Between an actuator's body and its upright motor's mount, this housing holds the drive pulley, whose vertical axis is the datum, with heights from the machine bed. Two bearings of 12 x 24 x 6 mm sit at 15.5 and 50.5 mm; the pulley between them is 21 mm across, and its 25 mm wide belt leaves forward, centred 36 mm high. A flat 12 mm flange meets the front 34 mm ahead of the axis, and behind it the body has M6 threads 37.5 mm either side, 8.5 and 23.5 mm high, with 4 mm dowels at 16 mm. The mount rests at 56 mm, with a 50 mm through bore and four M5 screws on a 70 mm circle at 60° to the centre line. A round retainer, 44 mm across and 4 mm thick, closes the lower bearing: its 23.95 mm pilot reaches 6.5 mm up the bore to the outer ring, and four M3 screws hold it on a 34 mm circle. The frame's earth lead is screwed to the rear face with an M4 screw, 36 mm to one side and 46 mm high. The belt pulls with up to 1,440 N. 1,000 yearly.

Two bearings 35 mm apart have to share one axis, so a single 24 mm bore from below makes both seats. The pulley, 21 across, goes up through it complete with its bearings. The bore stops at 56.8, where a lip 1.7 thick keeps the upper bearing in. The retainer holds the lower one from beneath.

The housing is a length of 6063-T6 bar extrusion, 85.5 long and 90 wide. A round spigot of 49.96 mm, 2.5 high, is milled on top, concentric with the bearings, and centres the motor's mount. A window 23 x 29 lets the belt out between the seats.

Four M6 screws reach the body through the flange. Counterbores 31.5 deep let them be 75 long and sink their heads. Behind the bearings a hollow of 21 x 58, 50 deep, saves about 0.16 kg. The underside stays 1 mm off the bed, so it can't lift the body.

The model, in build123d:

```python
"""Pulley housing."""

import math
from build123d import *

PITCH = {3: 0.5, 4: 0.7, 5: 0.8, 6: 1.0, 8: 1.25}
CLEAR = {3: 3.4, 4: 4.5, 5: 5.5, 6: 6.6}
COUNTERBORE = {4: 8, 5: 9.5, 6: 11}
TAP_DEPTH = {3: 10, 4: 11, 5: 13, 6: 13}  # of blind threads
LEAD_IN = 0.4
BODY_L = 678
BODY_W = 90
PORT_Y, PORT_Z = 37.5, (8.5, 23.5)
PORTS = [(side * PORT_Y, z) for side in (-1, 1) for z in PORT_Z]
END_SCREW_L = 75
END_SCREW_IN = 9
DOWEL_DEPTH = 7
DOWEL_FREE = 4.1
DOWELS = [(side * PORT_Y, sum(PORT_Z) / 2) for side in (-1, 1)]
BELT_Z = 36
PULLEY_W = 26
FLANGE_T = 1
FLANGE_HUB = 0.5
SPAN = PULLEY_W + 2 * (FLANGE_T + FLANGE_HUB)  # between the pulley's bearings
MOTOR_X = 724
WINDOW_W, WINDOW_H, WINDOW_R = 23, SPAN, 4.25
END_PLAY = 0.3  # of the pulley with its bearings
RISE, EDGE_R = 1, 2.5  # the housing stands clear of the machine bed
END_EDGE = 1
RECESS_Z = 9
RETURN_T = 12
TOWER_X = BODY_L + RETURN_T
TOWER_L = 85.5
TOWER_FRONT = TOWER_X - MOTOR_X  # from the motor's axis
TOWER_REAR = TOWER_FRONT + TOWER_L
HOUSING_H = 56
DRIVE_BEARING = (12, 24, 6)  # 6901
LIP_D = 20.5
MOTOR_CIRCLE = 70
SPIGOT_D = 49.96
SPIGOT_H = 2.5
HOLLOW_X, HOLLOW_L, HOLLOW_W, HOLLOW_DEPTH, HOLLOW_R = 37, 21, 58, 50, 7.5
RETAINER_ROOM = 45
RETAINER_CIRCLE = 34
EARTH_AT, EARTH_W, EARTH_SINK = (36, 46), 11, 3.2  # M4 frame earth, in a bare recess that lets its lug out to the side
UP, DOWN = (Align.CENTER, Align.CENTER, Align.MIN), (Align.CENTER, Align.CENTER, Align.MAX)
PX = (1, 0, 0)
NX = (-1, 0, 0)
PZ = (0, 0, 1)
NZ = (0, 0, -1)


def polar(diameter, *angles):
    return [(diameter / 2 * math.cos(math.radians(a)), diameter / 2 * math.sin(math.radians(a))) for a in angles]


MOUNT_HOLES = polar(MOTOR_CIRCLE, 60, 120, 240, 300)
RETAINER_HOLES = polar(RETAINER_CIRCLE, 45, 135, 225, 315)
UPPER_BEARING_Z = BELT_Z + SPAN / 2
BEARING_TOP = UPPER_BEARING_Z + DRIVE_BEARING[2]
TOWER_SCREW_X = BODY_L - END_SCREW_IN + END_SCREW_L


def facing(x, y, z, normal=PZ):
    """A place on a face, with z along the face's outward normal."""
    return Plane((x, y, z), z_dir=normal).location


def both_sides(half):
    """A symmetric outline from the corners of its right half, listed from the bottom up."""
    return half + [(-u, v, r) for u, v, r in reversed(half)]


def outline(corners, plane=Plane.XY):
    """A sketch through corners (u, v, radius), counterclockwise."""
    with BuildSketch(plane) as sketch:
        Polygon(*[c[:2] for c in corners], align=None)
        for u, v, r in corners:
            if r:
                fillet(sketch.vertices().sort_by_distance((u, v, 0))[0], r)
    return sketch.sketch


def bore(d, depth, lead_in=0):
    """A flat-bottomed hole at each active location."""
    Cylinder(d / 2, depth, align=DOWN, mode=Mode.SUBTRACT)
    if lead_in:
        Cone(d / 2, d / 2 + lead_in, lead_in, align=DOWN, mode=Mode.SUBTRACT)


def core_hole(size, depth=None):
    """The tap drill and its depth: a blind thread is drilled three pitches deeper than it is tapped."""
    return round(size - PITCH[size] + 0.01, 1), (depth or TAP_DEPTH.get(size, 0)) + 3 * PITCH[size]


def tapped(size, depth=None):
    """A blind metric thread at each active location."""
    bore(size, depth or TAP_DEPTH[size])
    bore(*core_hole(size, depth))


def belt_window(x, width=WINDOW_W, radius=WINDOW_R):
    with BuildSketch(Plane.YZ.offset(x)) as window:
        with Locations((0, BELT_Z)):
            RectangleRounded(width, WINDOW_H, radius)
    return window.sketch


def housing_corners(top=HOUSING_H):
    return both_sides([(BODY_W / 2, RISE, EDGE_R), (BODY_W / 2, top, 0)])


with BuildPart() as housing:
    extrude(outline(housing_corners(), Plane.YZ.offset(TOWER_FRONT)), TOWER_L, dir=PX)
    fillet(housing.edges().group_by(Axis.X)[-1].filter_by(lambda e: e.center().Z < HOUSING_H), END_EDGE)
    with Locations((0, 0, HOUSING_H)):
        Cylinder(SPIGOT_D / 2, SPIGOT_H, align=UP)
    chamfer(housing.edges().group_by(Axis.Z)[-1], LEAD_IN)
    with Locations(facing(0, 0, RISE, NZ)):
        bore(RETAINER_ROOM, RECESS_Z - RISE)
        bore(LIP_D, HOUSING_H + SPIGOT_H)
    with Locations(facing(0, 0, RECESS_Z, NZ)):
        bore(DRIVE_BEARING[1], BEARING_TOP + END_PLAY - RECESS_Z, LEAD_IN)
    extrude(belt_window(TOWER_FRONT), -TOWER_FRONT, mode=Mode.SUBTRACT)
    with BuildSketch(Plane.XY.offset(HOUSING_H)):
        with Locations((HOLLOW_X, 0)):
            RectangleRounded(HOLLOW_L, HOLLOW_W, HOLLOW_R)
    extrude(amount=-HOLLOW_DEPTH, mode=Mode.SUBTRACT)
    with Locations(*[facing(TOWER_REAR, y, z, PX) for y, z in PORTS]):
        bore(CLEAR[6], TOWER_L)
        bore(COUNTERBORE[6], TOWER_X + TOWER_L - TOWER_SCREW_X)
    with Locations(*[facing(TOWER_FRONT, y, z, NX) for y, z in DOWELS]):
        bore(DOWEL_FREE, DOWEL_DEPTH, LEAD_IN)
    with Locations(*[(x, y, HOUSING_H) for x, y in MOUNT_HOLES]):
        tapped(5)
    with Locations(*[facing(x, y, RECESS_Z, NZ) for x, y in RETAINER_HOLES]):
        tapped(3)
    with BuildSketch(Plane.YZ.offset(TOWER_REAR)):
        SlotCenterPoint((BODY_W / 2, EARTH_AT[1]), EARTH_AT, EARTH_W)
    extrude(amount=-EARTH_SINK, mode=Mode.SUBTRACT)
    with Locations(facing(TOWER_REAR - EARTH_SINK, *EARTH_AT, PX)):
        tapped(4)

result = housing.part
```
